Your bar runs across a conveyor's trough at the foot of its loading hood, and carries the hood's outer posts where they overhang the trough's left side.

Take the trough's centre line as x = 0. Two 20 × 20 mm slotted posts stand with their facing sides at x = -258 and x = 137. Each has a slot for M5 button heads and a key hole opposite, 10 mm above the trough's top. The left wall's top flange, 1.5 mm thick, spans x = -153 to -138 and has a 4.5 mm hole at x = -147. An end panel 3 mm thick screws on with M5 into the bar's outer face.

If someone presses on the hood's outer edge with 100 N, it acts at x = -268. Dry hall, hand tools, 200 a year.

The bar is a lever over the trough's left wall. 100 N acting 121 mm outside the fixing gives 12,100 N mm. A 20 × 20 slotted profile in 6063 has a section modulus of about 750 mm³, so it sees 16 MPa and needs nothing heavier.

It is sawn to 395 mm, the distance between the posts. Its core is tapped M5, 14 mm deep at each end, for the screws whose heads sit in the posts' slots. The 20 mm height puts those threads 10 mm above the trough, in line with the key holes.

One 4.5 mm hole goes down through the bar, 86.5 mm from its middle, over the hole in the wall's flange. An M4 screw there clamps bar to flange, with a thick 12 mm washer under its head to bridge the 6.2 mm slot. The slots take the panel's nuts. The profile comes anodised, so nothing follows the drilling and tapping.

CAD program (CadQuery, mm):

```python
"""Hood cross sill. z runs along it to the right from its middle, which lies 60.5 left of the trough's centre line; x points up."""

import cadquery as cq

SLOT_6 = [(3.1, 0), (3.1, 1.8), (5.5, 1.8), (5.5, 3.4), (2.8, 6.1)]  # 20-series T-slot
CORE_6 = 4.2
CLEAR = {4: 4.5, 5: 5.5, 6: 6.6, 8: 9, 10: 11}  # clearance holes
LID_SCREW_X = 147
HOOD_W = 435
HOOD_BAR = 20
HOOD_RIGHT = LID_SCREW_X + HOOD_BAR / 2
HOOD_X = HOOD_RIGHT - HOOD_W / 2
CROSS_RAIL_L = HOOD_W - 2 * HOOD_BAR
RAIL_THREAD = 14


def tee(half, face, length):
    """A T-slot along z, under the face at y = face."""
    points = [(u, face - d) for u, d in half] + [(-u, face - d) for u, d in half[::-1]]
    return cq.Workplane("XY").polyline(points).close().extrude(length / 2, both=True)


def square_rail(size, half_slot, core, length):
    rail = cq.Workplane("XY").box(size, size, length).edges("|Z").fillet(1.5)
    slot = tee(half_slot, size / 2, length)
    for angle in (0, 90, 180, 270):
        rail = rail.cut(slot.rotate((0, 0, 0), (0, 0, 1), angle))
    return rail.cut(cq.Workplane("XY").circle(core / 2).extrude(length / 2, both=True))


CROSS_SILL_HOLES = (-LID_SCREW_X - HOOD_X,)
length = CROSS_RAIL_L
bolts = CROSS_SILL_HOLES

rail = square_rail(HOOD_BAR, SLOT_6, CORE_6, length)
for end in ("<Z", ">Z"):
    rail = rail.faces(end).workplane(origin=(0, 0, 0)).hole(5, RAIL_THREAD)  # core tapped M5

rail = rail.cut(
    cq.Workplane("YZ")
    .pushPoints([(0, z) for z in bolts])
    .circle(CLEAR[4] / 2)
    .extrude(HOOD_BAR, both=True)
)

result = rail
```
